Fifteen cables rise through the swivel axis of a robot's base inside a fixed steel tube, and they twist by 150° each way as the robot turns. Design the piece that keeps them from chafing on the steel.

Take the tube's lower end as z = 0. Its bore is 64 mm, its upper end is at z = 238, and it is 75 mm outside there. The cable bundle is 56 mm across. A lip seal that runs on the 75 mm surface is lowered over the tube from above after your piece is in, so nothing may stand out beyond that diameter. You may go 10 mm past either end of the tube. The piece must not turn or creep with the cables. We need 1,000 a year.

The cables rub on this piece all its life, so it is acetal, which is smooth and kind to their jackets. It is turned from tube.

The bore is 59 mm, which leaves 1.5 mm round the bundle and a wall of 2.2 mm. Most of the outside is 63.4, so the liner slides easily down the 64 bore. Only the top 30 mm, at 64.06, is a press fit.

That press holds the liner at first, but not for good. On this diameter acetal shrinks about 0.006 mm more than steel for each °C, so 10 °C of cooling uses up the whole 0.06, and in warm spells the squeezed acetal slowly gives way. With the press alone, the liner could then turn and creep with the cables. So two M4x6 set screws with dog points lock it, opposite each other, in tapped holes through the tube's wall at z = 230. That is above the seal, which ends up between z = 211 and 221. Sunk 0.5 mm below the 75 mm surface, the screws pass the 5.5 mm steel wall, and their 2.5 mm points reach 1 mm into flat spots in the liner, whose wall is 2.5 mm there.

The spots are 3 mm wide. They are milled through the tapped holes once the liner is pressed in, so they always line up. The screws go in with thread lock, before the seal is lowered, and only until they touch the spots' floors, as more would bulge the bore. The tube's designer is asked for the two M4 holes, with bevelled mouths, as the seal's lip slides over them.

A head 74 across and 6 high rests on the tube's upper end. It sets the depth, covers the steel edge and still passes through the 75 mm seal. At the bottom the liner stands 6 mm out of the tube, so the cables never touch that edge either. The upper mouth widens to 63 and the corners are bevelled by 1 mm, because the cables bend away at both ends.

The model, in FreeCAD:

```python
"""Tube liner. Here z = 0 is the floor under the base; the tube's lower end is at z = 146."""

import math
import FreeCAD as App
import Part
from FreeCAD import Vector

PRESS = 0.06


def revolved(points):
    """A solid from its half section (r, z)."""
    points = [p for p, q in zip(points, points[1:] + points[:1]) if math.dist(p, q) > 1e-6]
    wire = Part.makePolygon([Vector(r, 0, z) for r, z in points + points[:1]])
    return Part.Face(wire).revolve(Vector(0, 0, 0), Vector(0, 0, 1), 360)


class Round:
    """A turned shape: from z = start, steps (diameter, up to z) outside and inside; every outer corner has a lead-in."""

    def __init__(self, start, outside, inside, edge=0.5):
        self.start = start
        self.outside = outside
        self.inside = inside
        self.edge = edge

    def line(self, steps, way):
        points, z0 = [], self.start
        for k, (d, z1) in enumerate(steps):
            drops = [way * (d - steps[j][0]) / 2 if 0 <= j < len(steps) else self.edge for j in (k - 1, k + 1)]
            c0, c1 = (min(max(drop, 0), self.edge) for drop in drops)
            points += [(d / 2 - way * c0, z0), (d / 2, z0 + c0), (d / 2, z1 - c1), (d / 2 - way * c1, z1)]
            z0 = z1
        return points

    @property
    def end(self):
        return self.outside[-1][1]

    def section(self):
        return self.line(self.outside, 1) + self.line(self.inside, -1)[::-1]

    def solid(self):
        return revolved(self.section())


TUBE_SEAL = (75, 95, 10)
DECK_UNDER = 148
DECK = 178
CABLE_TUBE = Round(DECK_UNDER - 2, [(72 + PRESS, DECK), (TUBE_SEAL[0], 384)], [(64, 384)], 1)
LINER = Round(CABLE_TUBE.start - 6, [(63.4, CABLE_TUBE.end - 30), (64 + PRESS, CABLE_TUBE.end), (74, CABLE_TUBE.end + 6)], [(59, CABLE_TUBE.end + 3), (63, CABLE_TUBE.end + 6)], 1)  # keeps the leads off the tube
SPOT_D, SPOT_DEPTH, SPOT_Z = 3, 1, CABLE_TUBE.end - 8  # for the points of two set screws in the tube's wall, above its seal; milled through their holes


def spot(side):
    """What is milled away for one set screw's point."""
    floor = LINER.outside[1][0] / 2 - SPOT_DEPTH
    return Part.makeCylinder(SPOT_D / 2, SPOT_DEPTH + 1, Vector(side * floor, 0, SPOT_Z), Vector(side, 0, 0))


result = LINER.solid().cut([spot(-1), spot(1)])
Part.show(result)
```
